- The user's shaft for a rotary potentiometer. It carries the wiper, meets the end stop and insulates the hand.
- Datum: axis and resistor board face; forward is towards the user.
- Bearings, 0.1 mm play each: a 6.3 mm collar, 4.6 to 6.0 mm forward, and a 3.0 mm hole in the 0.8 mm board.
- Wiper: 0.12 mm sheet held 1.0 mm forward, with a 3.9 mm centre hole and 0.9 mm holes at (-3.9, ±1.0) and (3.9, 0), turned 21.2° anticlockwise at mid travel.
- Spring washer: 6.4 mm bore, pressing rearward with 5 N at 4.15 mm forward.
- Stop: a fixed 36° tongue at the bottom, 4.2 mm from the axis, 2.3 to 4.0 mm forward. Travel 300°; housing radius 5.3 mm.
- Knob: 6 mm, 18 teeth, 6 mm grip; also a small screwdriver. Tip at least 16 mm forward.
- Loads: 0.3 N·m at the stop, 50 N push.
- 2,000,000 a year.

Glass-filled nylon, PA6-GF30, insulates the hand and lets one moulding do every job, so the drive has no joint.

- **Rear end:** a 3.6 mm spacer stands on the board and holds the wiper's 1.0 mm room. A 50 N push and the washer's 5 N bear on the 3.1 mm² around the hole at 18 MPa and never reach the wiper. The pilot is 2.9 mm.
- **Rotor:** a 5.0 mm radius disc carries three studs, staked over the wiper. A 24° lug on it leaves 300° beside the 36° tongue. Behind the washer is a flange of 3.9 mm radius, 0.3 mm clear of the tongue.
- **Front:** the 6.2 mm journal is parallel for an even fit. Beyond it the shaft has 0.5° of draft, so the 7 mm spline measures 5.91 to 6.03 mm. The V grooves run along the draw. A cross recess takes the screwdriver.

A 1.5 mm core, 13 mm deep, thins the thick middle.

The model, in CadQuery:

```python
"""Shaft, with +Z forward; z = 0 is the disc's rear face, 1.0 mm forward of the resistor board's face."""

import cadquery as cq
import math

SHEET = 0.4
HEIGHT = 5.0
COLLAR_BORE = 6.3
COLLAR_H = 1.0
STOP_ANGLE = 36
PILOT_HOLE = 3.0
TRACK_R = 4.15
SHAFT_D, SHAFT_LENGTH, DRAFT = 6.0, 12.0, 0.5
TEETH, SPLINE_LENGTH, GROOVE_DEPTH, TIP_CHAMFER = 18, 7.0, 0.45, 0.5
CROSS_LENGTH, CROSS_WIDTH, CROSS_DEPTH, CROSS_FLOOR = 4.2, 1.1, 1.6, 1.8
TRAVEL = 300
DISC_R, DISC_T, FLANGE_R, LUG_H, ROOT_R = 5.0, 1.0, 3.9, 2.0, 0.3
SPACER_D, PILOT_LENGTH, PLAY, LEAD_IN = 3.6, 1.1, 0.1, 0.2  # both bearings have this play
CORE_D, CORE_DEPTH = 1.5, 13.0
STUD_X, STUD_Y, STUD_D, HEAD_D, HEAD_H = 3.9, 1.0, 0.8, 1.5, 0.35
WASHER_ROOM = 0.45
WIPER_T, WIPER_ROOM = 0.12, 1.0
TRACK_CONTACT = 1.5
LUG_ANGLE = 360 - TRAVEL - STOP_ANGLE
FLANGE_H = HEIGHT - SHEET - WIPER_ROOM - WASHER_ROOM
TAPER = (SHAFT_LENGTH - COLLAR_H) / 2 * math.tan(math.radians(DRAFT))
WIPER_TURN = math.degrees(math.asin(TRACK_CONTACT / TRACK_R))  # brings the contact to the middle of the carbon at mid travel
STUDS = [(-STUD_X, -STUD_Y), (-STUD_X, STUD_Y), (STUD_X, 0)]  # two hold the fingers' roots; the wiper fits one way only

neck, tip = HEIGHT + COLLAR_H - WIPER_ROOM, HEIGHT + SHAFT_LENGTH - WIPER_ROOM
end, pilot, journal = -WIPER_ROOM - PILOT_LENGTH, (PILOT_HOLE - PLAY) / 2, (COLLAR_BORE - PLAY) / 2

# pilot, spacer, wiper disc, flange and parallel journal
shaft = (
    cq.Workplane("XZ")
    .moveTo(0, end)
    .lineTo(pilot - LEAD_IN, end)
    .lineTo(pilot, end + LEAD_IN)
    .lineTo(pilot, -WIPER_ROOM)
    .lineTo(SPACER_D / 2, -WIPER_ROOM)
    .lineTo(SPACER_D / 2, 0)
    .lineTo(DISC_R, 0)
    .lineTo(DISC_R, DISC_T)
    .lineTo(FLANGE_R + ROOT_R, DISC_T)
    .tangentArcPoint((FLANGE_R, DISC_T + ROOT_R), relative=False)
    .lineTo(FLANGE_R, FLANGE_H)
    .lineTo(journal, FLANGE_H)
    .lineTo(journal, neck)
    .lineTo(SHAFT_D / 2 + TAPER, neck + LEAD_IN)
    .lineTo(SHAFT_D / 2 - TAPER, tip)
    .lineTo(0, tip)
    .close()
    .revolve(360, (0, 0, 0), (0, 1, 0))
)

# lug, whose flanks meet the stop flat
lug_x = DISC_R * math.sin(math.radians(LUG_ANGLE / 2))
lug_y = DISC_R * math.cos(math.radians(LUG_ANGLE / 2))
lug = (
    cq.Workplane("XY", origin=(0, 0, DISC_T))
    .moveTo(0, 0)
    .lineTo(lug_x, lug_y)
    .threePointArc((0, DISC_R), (-lug_x, lug_y))
    .close()
    .extrude(LUG_H)
)
shaft = shaft.union(lug)

# splined end: 6 mm, 18 teeth, for push-on knobs
shaft = shaft.faces(">Z").edges().chamfer(TIP_CHAMFER)
groove = (
    cq.Workplane("XY", origin=(SHAFT_D / 2 - TAPER + GROOVE_DEPTH, 0, tip))
    .polygon(4, 4 * GROOVE_DEPTH)
    .extrude(-SPLINE_LENGTH, taper=DRAFT)
)
for i in range(TEETH):
    shaft = shaft.cut(groove.rotate((0, 0, 0), (0, 0, 1), i * 360 / TEETH))

# cross recess for a screwdriver
slot = (
    cq.Workplane("XY", origin=(0, 0, tip - CROSS_DEPTH))
    .rect(CROSS_FLOOR, CROSS_WIDTH - 2 * TAPER)
    .workplane(offset=CROSS_DEPTH)
    .rect(CROSS_LENGTH, CROSS_WIDTH)
    .loft()
)
for turn in (0, 90):
    shaft = shaft.cut(slot.rotate((0, 0, 0), (0, 0, 1), turn))

# the wiper's studs, and a core that lightens the thick middle
heads = (
    cq.Workplane("XY", origin=(0, 0, -WIPER_T))
    .pushPoints(STUDS)
    .circle(HEAD_D / 2)
    .extrude(-HEAD_H)
)
studs = (
    cq.Workplane("XY")
    .pushPoints(STUDS)
    .circle(STUD_D / 2)
    .extrude(-WIPER_T)
    .union(heads)
    .rotate((0, 0, 0), (0, 0, 1), WIPER_TURN)
)
core = (
    cq.Workplane("XY", origin=(0, 0, end))
    .circle(CORE_D / 2)
    .extrude(CORE_DEPTH, taper=DRAFT)
)

result = shaft.union(studs).cut(core)
```
